Inside the saddle of a hand-fed grinder, a 12 mm shaft has to turn an intermediate gear that drives the table's rack. That gear has 17 teeth of module 1.5 with a 20° pressure angle and is 12 mm wide; its axis lies 25.5 mm above the shaft. The part to be designed sits on the shaft and transmits up to 2.2 N m in both directions. It must fit an opening 40 mm wide and 24.2 mm long along the shaft. The intermediate gear's front face is 0.2 mm from the opening's front wall, and behind that gear a bracket comes down to 19 mm above the shaft's axis. Grease is renewed twice a year, and fine dust is about. 300 a year are wanted.

A centre distance of 25.5 mm at module 1.5 leaves 34 teeth for the pair, so this gear also has 17. That is about the fewest a 20° hob cuts without undercutting.

At the pitch radius of 12.75 mm, 2.2 N m make 173 N. Over a 12 mm face the tooth root sees 173 / (12 x 1.5 x 0.30) = 32 MPa, which plain C45 carries unhardened. The teeth are thinned slightly for backlash, so the hand feels no binding.

The shaft's torque needs a positive hold that comes apart. I add a hub 20 mm across and 10 mm long behind the teeth, with a 4 mm cross hole for a pin. The hub's radius of 10 mm passes well under the bracket. The whole gear is 22 mm long and drops into its opening before the shaft is pushed through.

The blank is turned and reamed to 12 mm, then hobbed, drilled and tumbled.

CAD program (CadQuery, mm):

```python
"""Pinion."""

from math import acos, cos, degrees, pi, radians, sin, tan
import cadquery as cq

SIDES = (-1, 1)
MODULE, BACKLASH, GEAR_FACE, GEAR_HUB, GEAR_HUB_D, GEAR_BORE, GEAR_PIN_D = 1.5, 0.1, 12, 10, 20, 12, 4
PINION_TEETH = 17


def polar(r, angle):
    return r * cos(radians(angle)), r * sin(radians(angle))


def gear_outline(teeth):
    """20 degree involute teeth, the first on +x."""
    pitch_r = MODULE * teeth / 2
    base_r, root_r, tip_r = pitch_r * cos(radians(20)), pitch_r - 1.25 * MODULE, pitch_r + MODULE

    def half_angle(r):
        pressure = acos(min(base_r / r, 1))
        return degrees((pi * MODULE / 2 - BACKLASH) / (2 * pitch_r) + tan(radians(20)) - radians(20) - tan(pressure) + pressure)

    start_r = max(base_r, root_r)
    radii = [start_r + (tip_r - start_r) * (k / 4) ** 1.5 for k in range(5)]
    sketch = cq.Workplane("XY").moveTo(*polar(root_r, -half_angle(root_r)))
    for middle in (360 * k / teeth for k in range(teeth)):
        rising, falling = [[polar(r, middle + side * half_angle(r)) for r in radii] for side in SIDES]
        if root_r < base_r:
            sketch = sketch.lineTo(*rising[0])
        sketch = (
            sketch.spline(rising[1:], includeCurrent=True)
            .threePointArc(polar(tip_r, middle), falling[-1])
            .spline(falling[-2::-1], includeCurrent=True)
        )
        if root_r < base_r:
            sketch = sketch.lineTo(*polar(root_r, middle + half_angle(root_r)))
        sketch = sketch.threePointArc(
            polar(root_r, middle + 180 / teeth),
            polar(root_r, middle + 360 / teeth - half_angle(root_r)),
        )
    return sketch.close()


GEAR_PIN_Z = GEAR_FACE + GEAR_HUB / 2
teeth = PINION_TEETH

hub = (
    cq.Workplane("XY")
    .circle(GEAR_HUB_D / 2)
    .circle(GEAR_BORE / 2)
    .extrude(-GEAR_FACE - GEAR_HUB)
    .faces("<Z or >Z")
    .chamfer(0.5)
)
bore = cq.Workplane("XY").circle(GEAR_BORE / 2 + 1).extrude(-GEAR_FACE)
pin = cq.Workplane("YZ", origin=(-GEAR_HUB_D / 2, 0, -GEAR_PIN_Z)).circle(GEAR_PIN_D / 2).extrude(GEAR_HUB_D)

result = gear_outline(teeth).extrude(-GEAR_FACE).cut(bore).union(hub).cut(pin)
```
